If a pump bellows splits, liquid collects in the air chamber and must bridge two electrodes to raise an alarm. I need the insulating plug that carries them through the chamber's aluminium end wall.

The hole is G3/8, with its axis 10.5 mm above the chamber's lowest point. Outside it has a flat seat 26 mm across, with an 18 x 2 O-ring in a recess 22 mm across. The wall is 11 mm thick from that seat to the chamber. A moving plate comes within 1.4 mm of the wall inside, and a moving arm within 17 mm of the seat outside.

Each electrode is a 3 mm pin with a head 4.5 mm across and 1 mm thick on the chamber side. Outside it takes a 3 x 1 O-ring, a 7 mm washer and nuts, and stands 8 mm out of the plug. The chamber holds 5 bar of air with acid vapour, and hot acid after a split. 1,200 a year, please.

The plug must insulate, resist acid and hold a thread against 0.5 x 380 = 190 N of air. PVDF does all three. At 1,200 a year it is turned from bar, and the hexagon and pin holes are milled.

It reaches 10 mm into the 11 mm wall. The 1 mm electrode heads then finish flush with the wall, out of the moving plate's way. Outside, the head is 6 mm high, so the pins end 14 mm from the seat and clear the arm by 3 mm.

The pins are 9 mm apart. That keeps 2 mm between their 7 mm washers, and their heads still fit on the plug's 14.7 mm end. The thread may stop at any angle; with one pin straight above the other, liquid reaches the upper head at 10.5 + 4.5 - 2.25 = 13 mm deep.

A 25 mm flange covers the O-ring recess and bears on the seat round it. Each pin hole has a counterbore 4.6 mm wide and 1.4 mm deep, which squeezes its small O-ring. The hexagon is 18 mm across flats.

The part in build123d (millimetres):

```python
"""Electrode holder. An insulating G3/8 plug, low in the air chamber; O-rings seal its shoulder and both electrodes."""

from build123d import *

PIPE_D = 16.66
SPIGOT_L = 3
PLATE_T = 15
SPOT_DEPTH = 1
PIN_HOLE = 3
PIN_PITCH = 9
PIN_HEAD_H = 1
PIN_GLAND_D = 4.6
PIN_GLAND_L = 1.4
PROBE_HEAD_D, PROBE_HEAD_H, PROBE_FLATS, PROBE_L = 25, 6, 18, PLATE_T - SPOT_DEPTH - SPIGOT_L - PIN_HEAD_H
UP = (Align.CENTER, Align.CENTER, Align.MIN)


def turned(*points):
    """A body of revolution about z, from (diameter, z) corners."""
    with BuildPart() as body:
        with BuildSketch(Plane.XZ):
            Polygon(*[(d / 2, z) for d, z in points], align=None)
        revolve(axis=Axis.Z)
    return body.part


with BuildPart() as holder:
    add(turned((0, -PROBE_L), (PIPE_D - 2, -PROBE_L), (PIPE_D, 1 - PROBE_L), (PIPE_D, -2), (PIPE_D - 2, -2), (PIPE_D - 2, 0), (PROBE_HEAD_D, 0), (PROBE_HEAD_D, PROBE_HEAD_H), (0, PROBE_HEAD_H)))
    with Locations((0, 0, 2)), PolarLocations(PROBE_FLATS / 2 + 5, 6):
        Box(10, PROBE_HEAD_D, PROBE_HEAD_H, align=UP, mode=Mode.SUBTRACT)
    with Locations((0, 0, PROBE_HEAD_H)), GridLocations(0, PIN_PITCH, 1, 2):
        CounterBoreHole(PIN_HOLE / 2, PIN_GLAND_D / 2, PIN_GLAND_L)

result = holder.part
```
